- This flange ends a branch of an oil header and bolts it to a shut-off valve on a transformer's tank.
- Six a transformer, so 360 a year.
- All positions count from the pipe's axis. The branch is a pipe of 60.3 mm outside and 53.1 mm bore.
- The valve's face is flat and 120 mm square, with M12 threads at the corners of an 88 mm square.
- Four sunk screws hold the valve to the tank. Their recesses, 17.5 mm across, lie in the same face on a 100 mm circle.
- The seal is a nitrile ring, 78 × 58 mm and 4 mm thick, which wants about a fifth of squeeze.
- Hot oil at up to 85 °C and 2 bar. A header may come off at site for service, and goes back on with ordinary spanners.

Fitters at site will close this joint without a torque wrench, so the metal has to set the squeeze.

- **Rebate.** It is 80 mm across and 3.2 mm deep. The bolts draw the flange down on the valve, and the 4 mm ring is left with 20% squeeze however hard they pull. The wall round it keeps the ring from being pushed outward.
- **Its width.** The valve's screw recesses begin 50 − 8.75 = 41.25 mm from the axis. The rebate ends at 40 mm, so the seal stays inside them.
- **Outline and holes.** The flange is 120 mm square like the valve, with 13.5 mm holes for M12. Oil pushes with 0.2 × π/4 × 80² = 1.0 kN, or 250 N a bolt.
- **Pipe hole.** 60.5 mm would leave 0.2 mm of play for welding, but only on a pipe of exactly 60.3 mm. Pipe is made to ±1%, and one of 60.9 mm would be too large for that hole by 0.4 mm. So the hole is 61.5 mm, which leaves 0.6 mm of play on the largest pipe and 1.2 mm on one of exact size. The ring still bears on (78 − 61.5) / 2 = 8.25 mm of floor round the hole. The branch's other end goes into the header, whose designer is asked to open that hole from 60.5 to 61.5 mm as well.

The blank is plasma-cut from 15.88 mm mild steel. Pipe hole, rebate and bolt holes follow on the mill, and the flange is painted after welding with its seal face bare.

The part in FreeCAD (millimetres):

```python
"""Port flange."""

import FreeCAD as App
import Part
from FreeCAD import Vector

T16 = 15.88
SEAL_GAP = 3.2
WELD_PLAY = 1.2  # a pipe in the hole that it is welded into; the pipe may be 1% over size
CLEAR = {3: 3.4, 4: 4.5, 5: 5.5, 6: 6.6, 8: 9, 10: 11, 12: 13.5, 16: 18, 20: 22}
DN50 = (60.3, 3.6)
PORT_SEAT = (80, 58)
PORT_SQUARE = 120
PORT_BOLTS = 88


def corners_of(w, h=None):
    return [(i * w / 2, j * (h or w) / 2) for i, j in ((-1, -1), (1, -1), (1, 1), (-1, 1))]


def drill(shape, places, d, depth):
    """Holes in the shape, each going in against the z of its place."""
    return shape.cut([Part.makeCylinder(d / 2, depth, Vector(x, y, z - depth)) for x, y, z in places])


def plate(w, h, t, r=0, holes=()):
    """A rectangular plate on z = 0; holes are (diameter, places)."""
    part = Part.makeBox(w, h, t, Vector(-w / 2, -h / 2, 0))
    if r:
        upright = [e for e in part.Edges if abs(e.CenterOfMass.z - t / 2) < 1e-6]
        part = part.makeFillet(r, upright)
    for d, places in holes:
        part = drill(part, [(x, y, t) for x, y in places], d, t)
    return part


MIDDLE = [(0, 0)]
PORT_HOLES = corners_of(PORT_BOLTS)
flange = plate(PORT_SQUARE, PORT_SQUARE, T16, 12, [(DN50[0] + WELD_PLAY, MIDDLE), (CLEAR[12], PORT_HOLES)])
seat = PORT_SEAT

result = drill(flange, [(0, 0, T16)], seat[0], SEAL_GAP)
Part.show(result)
```
